The floor of a small quadcopter's electronics cage also clamps its four arms from above. 300 a year are needed.

Datum: middle of the plate, x forward.
- Arms below are pinned by M3 screws rising through the plate at (±24.5, ±14), each into a 5 mm round spacer standing on it. The arms' roots cover the plate's underside from x = ±12 to ±25.5, out to at least y = ±8.5.
- Two more M3 screws rise at (±20.5, 0) into press nuts that need a 4.25 mm hole. There is no access from above once built.
- Circuit boards: M2 screws on a 20 × 20 mm square about the middle, pushing down with 5 N.
- A camera holder stands on the front. Its foot ends in two points at x = 39.5, y = ±8.6, with a gap between them back to x = 30.2, and wants support all over.
- Wiring is tied down with 2.5 mm ties.
- The arms put 320 N of compression along x.
- The shop can't cut carbon- or glass-fibre sheet; the plate should weigh under 7 g.

Compression along the plate is the main load, and it is modest. Near the 28.2 mm waist the tie slots leave about 17 mm of width. In 2 mm phenolic laminate that is 34 mm², so 320 N gives 9 MPa. Aluminium would be stronger than needed at twice the weight.

The plate is routed with its arm side up, so the lead-ins for the rising screws are cut in the same setting. The four spacer holes are 3.15 mm, close enough to help locate the arms. An ear of 4.4 mm radius round each leaves 2.8 mm of rim and a full seat for the spacer. The nut holes are plain 4.25 mm, since the knurl cuts its own grip.

The nose copies the camera holder's foot, points and gap included. Eight slots, 2.8 mm wide, are set in chevrons. Six take the ties; the rear two, at x = -16.3, lie over the arms' roots, which close them from below. The tail has a small rounded notch.

CAD program (build123d, mm):

```python
"""Main plate. Drawn as it is routed, with the face that lies on the arms up."""

import math
from build123d import *

STANDOFF_X, STANDOFF_Y = 24.5, 14
ROOT_SCREW_X = 20.5  # on the centre line
STACK_PITCH, STACK_HOLE = 20, 2.2  # 20 x 20 board stack, M2
CLOSE_HOLE = 3.15
LEAD_IN = 0.3  # at the mouths that the standoffs' screws enter
PLATE_T = 2
EAR_R = 4.4  # round each standoff
MAIN_WAIST = 14.1
SPIKE_X, SPIKE_Y, SPIKE_LAND = 39.5, 8.6, 0.8
SPIKE_FLANK_ANGLE = 36  # where the flank leaves the front ear
MAIN_NOTCH = [(30.2, 0), (32.4, 5.2)]
TAIL_X, TAIL_LAND = -31.2, 0.5
TAIL_NOTCH_X, TAIL_NOTCH_R = -29.4, 4
TAIL_FLANK_ANGLE = 178  # where the tail leaves the rear ear
SLOT_W, SLOT_R, SLOT_ANGLE = 2.8, 1.1, 40  # cable tie slots, in chevrons
SHORT_SLOT, LONG_SLOT = 7.8, 9.4
SLOTS = [(-16.3, 5.6, SHORT_SLOT), (-7.4, 3.7, SHORT_SLOT), (-2.2, 4.9, LONG_SLOT), (4.6, 4.9, LONG_SLOT)]
NUT_HOLE = 4.25  # the nut's 4.68 knurl cuts its own way in
STANDOFFS = [(sx * STANDOFF_X, sy * STANDOFF_Y) for sx in (1, -1) for sy in (1, -1)]
ROOT_SCREWS = [(ROOT_SCREW_X, 0), (-ROOT_SCREW_X, 0)]
STACK_HOLES = [(sx * STACK_PITCH / 2, sy * STACK_PITCH / 2) for sx in (1, -1) for sy in (1, -1)]
TIE_SLOTS = [(x, side * y, -side * SLOT_ANGLE, length) for side in (1, -1) for x, y, length in SLOTS]


def at_height(points, z):
    return [(x, y, z) for x, y in points]


def ear_point(x, angle):
    """A point on the ear round the left standoff at x."""
    return Vector(x, STANDOFF_Y) + Vector(EAR_R, 0).rotate(Axis.Z, angle)


def ear_way(angle):
    """The ear's direction there, anticlockwise."""
    return Vector(0, 1).rotate(Axis.Z, angle)


def ear_arc(x, start, end):
    return CenterArc((x, STANDOFF_Y), EAR_R, start, end - start)


def hollow_angle(along, inset):
    """Angle off square at which a hollow edge meets two ears, 2 x along apart, if its middle lies inset inside their centres."""
    radius = (along**2 + inset**2 - EAR_R**2) / (2 * (EAR_R + inset))
    return math.degrees(math.atan2(along, radius - inset))


def nose_line(notch):
    """Left half of the nose: notch, spike and flank, as far as the front ear."""
    root, shoulder = notch
    inner, outer = (SPIKE_X, SPIKE_Y - SPIKE_LAND / 2), (SPIKE_X, SPIKE_Y + SPIKE_LAND / 2)
    with BuildLine() as nose:
        throat = TangentArc(root, shoulder, tangent=(0, 1))
        TangentArc(shoulder, inner, tangent=throat % 1)
        Line(inner, outer)
        TangentArc(ear_point(STANDOFF_X, SPIKE_FLANK_ANGLE), outer, tangent=-ear_way(SPIKE_FLANK_ANGLE))
    return nose.line


def side_line(waist, front_angle, rear_angle):
    """Left side of a plate: front ear, hollow waist and rear ear."""
    lean = hollow_angle(STANDOFF_X, STANDOFF_Y - waist)
    with BuildLine() as side:
        front = ear_arc(STANDOFF_X, front_angle, 90 + lean)
        rear = ear_arc(-STANDOFF_X, 90 - lean, rear_angle)
        ThreePointArc(front @ 1, (0, waist), rear @ 0)
    return side.line


def body_plate(waist, notch):
    """The plate before its round holes: spiked nose, scalloped tail and tie slots."""
    outer, inner = (TAIL_X, TAIL_NOTCH_R + TAIL_LAND), (TAIL_X, TAIL_NOTCH_R)
    with BuildSketch() as plate:
        with BuildLine():
            add(nose_line(notch))
            add(side_line(waist, SPIKE_FLANK_ANGLE, TAIL_FLANK_ANGLE))
            TangentArc(ear_point(-STANDOFF_X, TAIL_FLANK_ANGLE), outer, tangent=ear_way(TAIL_FLANK_ANGLE))
            Polyline(outer, inner, (TAIL_NOTCH_X, TAIL_NOTCH_R))
            CenterArc((TAIL_NOTCH_X, 0), TAIL_NOTCH_R, 0, 90)
            mirror(about=Plane.XZ)
        make_face()
        for x, y, angle, length in TIE_SLOTS:
            with Locations((x, y)):
                RectangleRounded(length, SLOT_W, SLOT_R, rotation=angle, mode=Mode.SUBTRACT)
    return plate.sketch


with BuildPart() as plate:
    extrude(body_plate(MAIN_WAIST, MAIN_NOTCH), amount=PLATE_T, dir=(0, 0, 1))
    with Locations(*STACK_HOLES):
        Hole(STACK_HOLE / 2)
    with Locations(*ROOT_SCREWS):
        Hole(NUT_HOLE / 2)
    with Locations(*at_height(STANDOFFS, PLATE_T)):
        CounterSinkHole(CLOSE_HOLE / 2, CLOSE_HOLE / 2 + LEAD_IN, counter_sink_angle=90)

result = plate.part
```
